The hanging spray leg of a car wash may touch a door with about 120 N, so it needs soft padding. This is the front half; a rear half meets it in the plane that holds the leg's bend and its nozzles. The pipe is 38 mm in diameter. It leans 17° from upright below a hinge 1,986 mm above the floor, bends at 600 mm radius, and hangs straight from 1,360 mm down to 132 mm. Nine 18 mm nozzle bosses point at the car, ending 42 mm from the pipe's axis. On each sits a hard plastic nozzle guard, 32 mm long, that flares from 30 to 54 mm in diameter and so ends 74 mm from the axis. At the top sit a 56 × 48 mm hinge block, 95 mm long, whose 48 mm side flares to 73 mm at the hinge; two link plates beside it, 50 mm wide and 72 mm over both; a hinge pin with disc springs that reaches 51 mm from the axis; and a 16 mm hose 38 mm to the car side of the axis, with a 22 mm coupling from 100 to 166 mm below the hinge. Stay 90 mm off the floor. Always wet. 200 a year.

Moulded foam is soft and light, and one pressing gives the outside and all the hollows. The parting plane runs through the nozzles, so each boss needs only half a hole in the edge. The half then leaves its mould without side cores and closes round a fully welded leg. The halves are glued together.

Along the upright the sleeve is 82 mm in diameter. That puts 22 mm of foam over the pipe and leaves the bosses 1 mm proud, so that a nozzle guard can seat on them. But the guards end 33 mm outside that foam, so on a plain sleeve a door would meet hard plastic first. Pads on the car side therefore reach 94 mm from the pipe's axis, 20 mm past the guards: one between each two nozzles, and one above the top nozzle. They stay 40 mm along the leg from each nozzle's centre, which leaves 13 mm beside its guard and keeps them out of its spray. At 60 mm they are 6 mm wider than a guard, and their nose is round, so a door that comes at an angle meets foam first too. Only something that fits into the 80 mm gap at a nozzle, such as a door handle, can still reach a guard. The lowest nozzle has a pad above it but none below, as only 20 mm of foam is left there; so a part that juts out less than 210 mm above the floor, such as a low sill, can reach its guard too. Half of each pad belongs to the rear half, whose designer is asked for the same pads, mirrored. Towards the top it widens to an oval of 142 × 92 mm, with stepped pockets round the hinge block and a channel for the hose.

The foam ends 110 mm above the floor, with 20 mm under the pipe's end and a 12 mm round edge.

CAD program (CadQuery, mm):

```python
"""Front sleeve. Drawn upright from the leg's upper hinge, 2,235 mm above the floor and 260 mm up the slant from the hinge at the sleeve's top; the car is towards -x, the rear half towards +y."""

import math
import cadquery as cq

LEFT = (-1, 0, 0)
BACK = (0, 1, 0)


def sin(a):
    return math.sin(math.radians(a))


def cos(a):
    return math.cos(math.radians(a))


def tan(a):
    return math.tan(math.radians(a))


ARM_TOP = 2305
BOSS_D = 18
BOSS_IN = 8
BOSS_L = 34
ELBOW_X = 480
ELBOW_Z = -70
SLANT = 17
DETENT_W = 56
HINGES = 260
BLOCK = 60
LINK_T = 6
SOCKET_TO = 95
HINGE_SPAN = BLOCK + 2 * LINK_T
LEG_X, KNEE_R, LEG_TIP, LEG_D, LEG_PIPE_D = 720, 600, 110, 82, 38
KNEE = (LEG_X - ELBOW_X) / sin(SLANT)  # from the upper hinge to where the slant meets the upright
KNEE_FROM = KNEE - KNEE_R * tan(SLANT / 2)
KNEE_LOW = ARM_TOP + ELBOW_Z - KNEE * cos(SLANT) - KNEE_R * tan(SLANT / 2)
SLEEVE_ROWS = [(HINGES, 71, 46), (366, 63, 44), (496, 52, 42), (656, LEG_D / 2, LEG_D / 2)]  # down the slant, half width, half thickness
SLANT_NOZZLES, LEG_NOZZLES, INLET_AT, HOSE_OUT = (506, 684), (1280, 1050, 860, 650, 460, 310, 170), 415, 38
PIPE_TIP = LEG_TIP + 22
PAD_OUT, PAD_W, PAD_GAP = 94, 60, 40  # from the pipe's axis, 20 past the nozzle guards; width; from a nozzle's centre along the leg
PAD_FROM = SLANT_NOZZLES[0] - 100  # down the slant
SLANTED = cq.Location((0, 0, 0), (0, 1, 0), -SLANT)


def on_slant(down):
    return SLANTED * cq.Location((0, 0, -down))


def on_upright(z):
    return cq.Location((LEG_X - ELBOW_X, 0, z - ARM_TOP - ELBOW_Z))


LEG_PORTS = [
    cq.Plane(p * cq.Location(cq.Plane((0, 0, 0), BACK, LEFT)))
    for p in [*map(on_slant, SLANT_NOZZLES), *map(on_upright, LEG_NOZZLES)]
]


def leg_line(start, tip):
    """The leg's middle, from start down the slant to the height tip."""
    places = (on_slant(start), on_slant(KNEE_FROM), on_upright(KNEE_LOW), on_upright(tip))
    a, b, c, d = (cq.Vector(*p.toTuple()[0]) for p in places)
    return cq.Wire.assembleEdges([
        cq.Edge.makeLine(a, b),
        cq.Edge.makeTangentArc(b, b - a, c),
        cq.Edge.makeLine(c, d),
    ])


def leg_rod(d, start, tip):
    return (
        cq.Workplane(cq.Plane(on_slant(start)))
        .circle(d / 2)
        .sweep(leg_line(start, tip), transition="transformed")
    )


def leg_pads():
    """Pads on the car side, which a door meets before the nozzle guards."""
    reach = PAD_OUT - PAD_W / 2
    pads = (
        cq.Workplane(cq.Plane(on_slant(PAD_FROM)))
        .center(-reach / 2, 0)
        .slot2D(reach + PAD_W, PAD_W)
        .sweep(leg_line(PAD_FROM, LEG_NOZZLES[-1]), transition="transformed")
    )
    for port in LEG_PORTS:
        pads = pads.cut(cq.Workplane(port).box(3 * PAD_OUT, 2 * PAD_GAP, 3 * PAD_OUT))
    return pads


def sleeve_skin():
    rows = []
    for down, wide, thick in SLEEVE_ROWS:
        row = cq.Workplane(cq.Plane(on_slant(down)))
        rows.append((row.ellipse(wide, thick) if wide > thick else row.circle(wide)).val())
    return (
        cq.Workplane(obj=cq.Solid.makeLoft(rows))
        .union(leg_rod(LEG_D, SLEEVE_ROWS[-1][0], LEG_TIP))
        .faces("<Z").edges().fillet(12)
        .union(leg_pads())
    )


def sleeve():
    """The whole foam sleeve, hollowed for pipe, bosses, leg block and hose."""
    start = SLEEVE_ROWS[0][0]
    foam = sleeve_skin().cut(leg_rod(LEG_PIPE_D, start, PIPE_TIP - 2))

    top = cq.Plane(on_slant(start - 1))
    foam = foam.cut(cq.Workplane(top).rect(DETENT_W + 5, 66).extrude(-(SOCKET_TO + 4)))
    for across, thick in ((DETENT_W + 5, 74), (HINGE_SPAN + 8, 58), (106, 36)):
        foam = foam.cut(cq.Workplane(top).rect(across, thick).extrude(-32))

    hose = [(0, 1 - start), (-HOSE_OUT - 23, 1 - start), (-HOSE_OUT - 21, -start - 40), (-HOSE_OUT - 12, -INLET_AT - 12), (0, -INLET_AT - 12)]
    foam = foam.cut(
        cq.Workplane("XZ")
        .polyline(hose).close()
        .extrude(12, both=True)
        .rotate((0, 0, 0), (0, 1, 0), -SLANT)
    )

    for port in LEG_PORTS:
        foam = foam.cut(cq.Workplane(port).circle((BOSS_D + 1) / 2).extrude(LEG_D))
    boss_end = BOSS_IN + BOSS_L - 1
    return foam.cut(
        cq.Workplane(LEG_PORTS[0])
        .workplane(offset=boss_end)
        .circle(42 / 2)
        .extrude(LEG_D - boss_end)
    )


front = cq.Workplane("XZ").rect(1000, 5000).extrude(100)

result = sleeve().intersect(front)
```
